- Keeps water and fertiliser out of the cover over a drone's 68 V busbars.
- The cover has a flat flange, 272 x 92 mm outside with 28 mm corners, and 244 x 64 mm inside with 14 mm corners. It faces a flat metal tray.
- Six screws draw them together, on the middle of the flange. From the cover's centre: four at x ±62, y ±39, and two at x ±129, y 0.
- Round each screw stands a metal stop, 7 mm in diameter, which holds the faces 2 mm apart.
- The flange is thin plastic and bends if it is pushed hard between screws.
- 200 a year, plus spares; it should survive several openings.

The gap is fixed at 2 mm, and the flange is too weak to squeeze solid rubber. Closed-cell EPDM foam closes under little force and lets no water through its body. At 3 mm thick it is squeezed by a third, which also takes up a flange that bows between the screws.

The ring follows the flange, 14 mm wide all round. Six 7 mm holes take the stops and leave 3.5 mm of foam on either side, so the seal runs unbroken both inside and outside each screw. Since the stops carry the screws' pull, tightening can't crush the foam, and it recovers when the cover is opened.

It is flat and has one thickness, so a rule die cuts outline, window and holes from sheet in one stroke. Two glued strips would leave joints at the corners, where water gets in first.

The model, in CadQuery:

```python
"""Guard seal. Foam, squeezed by a third; a stop round each screw takes the screw's pull."""

import cadquery as cq

SPACER_D = 7
GUARD_SIZE = (244, 64, 46)
LID_CORNER = 14
LID_FLANGE = 14
LID_SCREW_X = 62
SEAL_T = 3
SIDES, CORNERS = (1, -1), ((1, -1), (-1, -1), (1, 1), (-1, 1))


def flange_screws(size, y=0):
    """Round a lid of this size, whose middle is at y."""
    end, side = ((length + LID_FLANGE) / 2 for length in size[:2])
    return [*[(a * LID_SCREW_X, y + b * side) for a, b in CORNERS], *[(a * end, y) for a in SIDES]]


size = GUARD_SIZE

opening = (
    cq.Workplane("XY")
    .rect(*size[:2])
    .extrude(SEAL_T)
    .edges("|Z")
    .fillet(LID_CORNER)
)

seal = (
    cq.Workplane("XY")
    .rect(size[0] + 2 * LID_FLANGE, size[1] + 2 * LID_FLANGE)
    .extrude(SEAL_T)
    .edges("|Z")
    .fillet(LID_CORNER + LID_FLANGE)
    .cut(opening)
    .pushPoints(flange_screws(size))
    .circle(SPACER_D / 2)
    .cutBlind(SEAL_T)
)

result = seal
```
